Background: the front wheel of a kick scooter hangs in this part, which turns with the steerer above it. Heights are measured along the steering axis from the level of the axle.

Requirements:
- The axle lies 12 mm ahead of the steering axis, on an 8 mm bolt. The axis leans back 10.5 degrees.
- Wheel: 145 mm in diameter, tyre 23 mm wide. Hub and spacers make a stack 33.6 mm wide, which must drop in between painted faces.
- Steerer: steel, with a 28.6 mm shoulder at 92.5 mm and a 22 mm spigot below it.
- Mudguard: 41 mm wide at its skirts, which end 55 mm from the axle. It hangs from an M3 screw 18 mm ahead of the steering axis, driven from below.
- Load: up to 1,000 N upward through the axle.
- Rain and grit.
- 40,000 a year.

One strip of 3 mm S355 steel, stamped and bent to a U, makes crown and both legs without a joint between them. At this volume a progressive die pays.

The mudguard and the wheel want different widths. The legs start 42 mm apart, 0.5 mm clear of the guard on each side. Below the guard's skirts they step in to 34 mm, between two creases that pass 30 and 12 mm from the axle and climb 15 degrees toward the rear. That leaves 0.4 mm for paint and for getting the wheel in. The 4 mm step bends each leg: 500 N x 4 mm over a leg about 37 mm wide is 36 MPa. The crown works harder. As the axis leans, 1,000 N straight up passes 28 mm ahead of the crown's middle. Each leg bends the crown with 500 N x 8.2 mm, which is 59 MPa over its 46 mm, and twists it with 500 N x 28 mm, which is about 103 MPa in shear. Together that is about 190 MPa, of the 355 MPa at which the steel yields, and it is higher close to the steerer's seam.

The crown has a 22.2 mm hole for the steerer's spigot. The steerer is welded from above and below, so the joint doesn't hang on one seam. The mudguard's M3 thread is cut straight into the crown. Its hole is only 2.2 mm from the steerer's shoulder, and a 3 mm seam would run into it, so it is drilled and tapped after welding, not punched in the die. The legs are 46 mm wide at the top and taper toward the 8.2 mm axle holes.

The part in OpenSCAD (millimetres):

```openscad
// Fork.

$fn = 96;
eps = 0.01;

// Corners [u, v, radius] of one half, then their mirror images in -u.
function both_sides(half) = [
    each half,
    for (i = [len(half) - 1 : -1 : 0]) [-half[i][0], half[i][1], half[i][2]]
];

DROPOUT_GAP = 34;  // same sizes at the rear wheel
DROPOUT_T = 3;
AXLE_HOLE = 8.2;
FORK_OFFSET = 12;
CROWN_Z = 92.5;
CROWN_GAP = 42;
FORK_BEND = 3;
CROWN_FLAT = 80;
FORK_LEG = [
    [-23.5, CROWN_FLAT], [-23.5, 36], [-26.5, -7, 4], [-4, -17, 5],
    [10, 17, 60], [18.5, 47, 60], [22.5, CROWN_FLAT]
];
CROWN_HOLE = 22.2;
JOGGLE_TOP = 30;  // straight creases
JOGGLE_FOOT = 12;
JOGGLE_SLANT = 15;
GUARD_SCREW_X = -18;

// Points of the arc that rounds corner p between its neighbours a and b.
function fillet(a, p, b, radius) =
    let (
        to_a = (a - p) / norm(a - p),
        to_b = (b - p) / norm(b - p),
        half_angle = acos(to_a * to_b) / 2,
        bisector = (to_a + to_b) / norm(to_a + to_b),
        centre = p + bisector * radius / sin(half_angle),
        first = p + to_a * radius / tan(half_angle) - centre,
        start = atan2(first[1], first[0]),
        turn = 180 - 2 * half_angle,
        sweep = cross(to_b, to_a) > 0 ? turn : -turn,
        steps = max(6, ceil($fn * turn / 360))
    )
    [for (i = [0 : steps])
        centre + radius * [cos(start + sweep * i / steps), sin(start + sweep * i / steps)]];

// A polygon from corners [u, v] or [u, v, radius].
module outline(corners) {
    n = len(corners);
    points = [for (c = corners) [c[0], c[1]]];
    polygon([
        for (i = [0 : n - 1])
            each is_num(corners[i][2])
                ? fillet(points[(i + n - 1) % n], points[i], points[(i + 1) % n], corners[i][2])
                : [points[i]]
    ]);
}

JOGGLE = (CROWN_GAP - DROPOUT_GAP) / 2;
JOGGLE_ANGLE = atan2(JOGGLE, JOGGLE_TOP - JOGGLE_FOOT);

t = DROPOUT_T;
r = FORK_BEND;
wide = CROWN_GAP / 2;
narrow = DROPOUT_GAP / 2;
shift = t / 2 * tan(JOGGLE_ANGLE / 2);
leg = [
    [wide, 120], [wide, JOGGLE_TOP + shift, r], [narrow, JOGGLE_FOOT + shift, r + t], [narrow, -40],
    [narrow + t, -40], [narrow + t, JOGGLE_FOOT - shift, r], [wide + t, JOGGLE_TOP - shift, r + t], [wide + t, 120]
];
crown = [
    [wide, CROWN_Z - t, r], [wide, CROWN_FLAT],
    [wide + t, CROWN_FLAT], [wide + t, CROWN_Z, r + t]
];
back = FORK_LEG[0][0];
front = FORK_LEG[len(FORK_LEG) - 1][0];

module side() {
    // reaches eps into the bridge
    rotate([90, 0, 0])
        linear_extrude(2 * CROWN_GAP, center = true)
            outline([[back, CROWN_FLAT + eps], each FORK_LEG, [front, CROWN_FLAT + eps]]);
}

module blade() {
    intersection() {
        translate([-FORK_OFFSET, 0, 0])
            rotate([0, -JOGGLE_SLANT, 0])
                rotate([90, 0, 90])
                    linear_extrude(160, center = true)
                        outline(leg);
        side();
    }
}

module bridge() {
    translate([back, 0, 0])
        rotate([90, 0, 90])
            linear_extrude(front - back)
                outline(both_sides(crown));
}

module axle() {
    translate([-FORK_OFFSET, 0, 0])
        rotate([90, 0, 0])
            cylinder(h = 200, d = AXLE_HOLE, center = true);
}

module crown_holes() {
    translate([0, 0, CROWN_FLAT]) {
        cylinder(h = 100, d = CROWN_HOLE);
        translate([GUARD_SCREW_X, 0, 0])
            cylinder(h = 100, d = 3);  // M3 for the mudguard
    }
}

module fork() {
    difference() {
        union() {
            blade();
            mirror([0, 1, 0]) blade();
            bridge();
        }
        axle();
        crown_holes();
    }
}

fork();
```
